Needed: 200 doors a year for the loading opening of a cell washer. The door is hinged at its lower edge. Two steel rods of the drawer hold it open from above, and springs close it when they withdraw.

Heights from the hinge pin, widths from the middle:
- Opening ±78 mm wide; its lower edge lies at -5.5.
- The hood's edge above lies at 120.6. Hood and door must open independently.
- Two stop tabs reach in to ±75.2, at heights of about 82 to 105.
- Hinge leaves have holes for M3 at ±51 and ±69, height 9.
- Rods at ±63; the door opens by 69 degrees. The rods touch only nylon tape, 16 mm wide and 0.3 mm thick, which is glued to the door's inside and round its upper edge.
- The springs give 0.08 N m when open and 0.04 N m shut, and must hold the door up against the rods.
- Visible from the front, splashed with buffer.

The springs set the material. A door of 1.21 mm steel would weigh about 180 g. At 69 degrees its weight would pull with 0.095 N m, more than the springs' 0.08, and it would drop away from the rods. In 1.52 mm aluminium it weighs 77 g and pulls with 0.041 N m.

It is a flat laser-cut blank with four 3.4 mm holes and no bends, powder-coated for looks and against buffer. The width of 154 mm leaves 1 mm at each side of the opening and overlaps each stop tab by 1.8 mm.

The upper edge ends at 119.5, 1.1 mm under the hood, or 0.8 mm where the tape wraps round it, so neither catches the other. The lower edge runs 3 mm below the pin and covers part of the gap at the sill. Corners have a 1 mm radius, so no sharp point meets a hand at the open drawer.

The model, in OpenSCAD:

```openscad
// Door.
// Drawn shut, about its hinge line.

$fn = 96;

T16 = 1.52;
CLEAR_3 = 3.4;
HOOD_Z = 200.5;
DOOR_Z = 80.5;
DOOR_R = 2.5;
DOOR_X = 77;
DOOR_LEN = HOOD_Z - DOOR_Z - 0.5;
DOOR_HINGE_X = 60;
DOOR_HOLE = 9;
DOOR_SCREW_X = [for (s = [1, -1], k = [1, -1]) s * DOOR_HINGE_X + k * DOOR_HOLE];

module patch(u0, u1, v0, v1, r = 0) {
    translate([u0, v0])
        offset(r = r)
            offset(delta = -r)
                square([u1 - u0, v1 - v0]);
}

module rounds(spots, d) {
    for (spot = spots)
        translate(spot)
            circle(d = d);
}

module door() {
    translate([0, -DOOR_R, 0])
        rotate([90, 0, 0])
            linear_extrude(height = T16)
                difference() {
                    patch(-DOOR_X, DOOR_X, -3, DOOR_LEN, 1);
                    rounds([for (x = DOOR_SCREW_X) [x, DOOR_HOLE]], CLEAR_3);
                }
}

door();
```
